An insulating rod links a circuit breaker's main shaft to each contact's rocker, and this part forms the joint at either end of it; with 9,000 needed a year, one design must serve both ends. From the axis of the 10 mm joint pin, the rod's metal insert begins at 21 mm, tapped M10 with 16 mm of thread in a hole 19 mm deep, while the pin is carried by two plates 21 mm apart. The joint must let a fitter set the distance between the rod's two pins, nominally 205.9 mm, and so the contact's gap, which changes by about half as much. It turns by up to 42° on its pin in dry SF6, 10,000 times, under a thrust of 1,690 N / 2 = 845 N with the contacts closed.

The joint has to be hinge and length adjuster at once, so a round head and an M10 shank are turned in one piece from C45, and the pin hole is reamed across the head.

- **Head:** at 20.5 mm it fills the 21 mm between the plates but for 0.5 mm, which keeps the rod central. The pin bears over its full width: 845 N / (10 × 20.5 mm) = 4 MPa.
- **Shank:** it enters the insert by 14 mm at the nominal length. The thread carries 845 N / 58 mm² = 15 MPa.
- **Setting:** the head ends 8 mm short of the insert, which leaves room for a thin lock nut, 5 mm high. The eye fits its plates at every half turn. That changes the rod by 0.75 mm and the contact by about 0.4 mm, fine enough for a gap of several millimetres.

The model, in CadQuery:

```python
"""Rod eye. Its thread M10 sets the gap and the wipe."""

import cadquery as cq

FORK_GAP = 21
PIN_D = 10
EYE_NECK = 21

eye = (
    cq.Workplane("XY", origin=(0, 0, -11))
    .circle((FORK_GAP - 0.5) / 2)
    .extrude(11 + 13)
    .faces("<Z")
    .edges()
    .chamfer(1)
    .faces(">Z")
    .workplane()
    .circle(10 / 2)
    .extrude(EYE_NECK + 14 - 13)
    .faces(">Z")
    .edges()
    .chamfer(1)
)

cross_bore = cq.Workplane("XZ").circle(PIN_D / 2).extrude(FORK_GAP, both=True)

result = eye.cut(cross_bore)
```
